Stones and propeller fragments cut motor wires. On the rear arms of our quadcopter, the stretch nearest the body still needs a cover.

Measure along the arm from the motor's axis. A first cover ends at 72 mm. From 114.5 mm inward the wires climb to pass over a clamp screw, so nothing may press on them there. Between those points three insulated wires, 2.2 mm thick and 2.3 mm apart, lie side by side on the arm. Their upper sides are 2.65 mm above it. The arm is flat on top and 12 mm wide, and no holes may be drilled in it.

The cover carries no load beyond knocks. It must come off when an arm is changed. It should cost next to nothing: 4,000 a year.

The same section all along is enough here, so the cover is a length sawn from extruded PVC channel. PVC is cheap, tough and insulating.

Three wires side by side take 6.8 mm. The channel is 7.6 mm wide inside and 2.8 mm high, which just clears their tops at 2.65 mm. With 1 mm walls it measures 9.6 × 3.8 mm outside and leaves 1.2 mm of arm showing on each side. The upper edges are bevelled by 1.2 mm, so that debris glances off.

A length of 39 mm fills the stretch from 73 to 112 mm. That leaves a 1 mm gap to the first cover and 2.5 mm before the wires start to climb.

The channel is open below and stands on its two wall edges, which are taped to the arm. The tape needs no holes and peels off for a repair. Its area is small, about 78 mm², but nothing pulls on the cover.

The model, in build123d:

```python
"""Short wire protector.

x = 0 is its inner end, 112 mm from the motor's axis, and x runs toward the motor; z = 0 is the top of the arm.
"""

from build123d import *

PROTECTOR_WIDE, PROTECTOR_HIGH, PROTECTOR_WALL, PROTECTOR_BEVEL = 9.6, 3.8, 1, 1.2
PROTECTOR_SHORT = 39


def shape(points, radius=0, plane=Plane.XY):
    """A polygon with rounded corners, lying in plane."""
    if sum(a[0] * b[1] - a[1] * b[0] for a, b in zip(points, [*points[1:], points[0]])) < 0:
        points = points[::-1]
    with BuildSketch(plane) as sketch:
        Polygon(*points, align=None)
        if radius:
            fillet(sketch.vertices(), radius)
    return sketch.sketch


def protector_section():
    w, h, t, b = PROTECTOR_WIDE / 2, PROTECTOR_HIGH, PROTECTOR_WALL, PROTECTOR_BEVEL
    inner = b - 0.6 * t
    return [(w, 0), (w, h - b), (w - b, h), (b - w, h), (-w, h - b), (-w, 0), (t - w, 0), (t - w, h - t - inner),
            (t - w + inner, h - t), (w - t - inner, h - t), (w - t, h - t - inner), (w - t, 0)]


long = PROTECTOR_SHORT

with BuildPart() as channel:
    extrude(shape(protector_section(), plane=Plane.YZ), amount=long)

result = channel.part
```
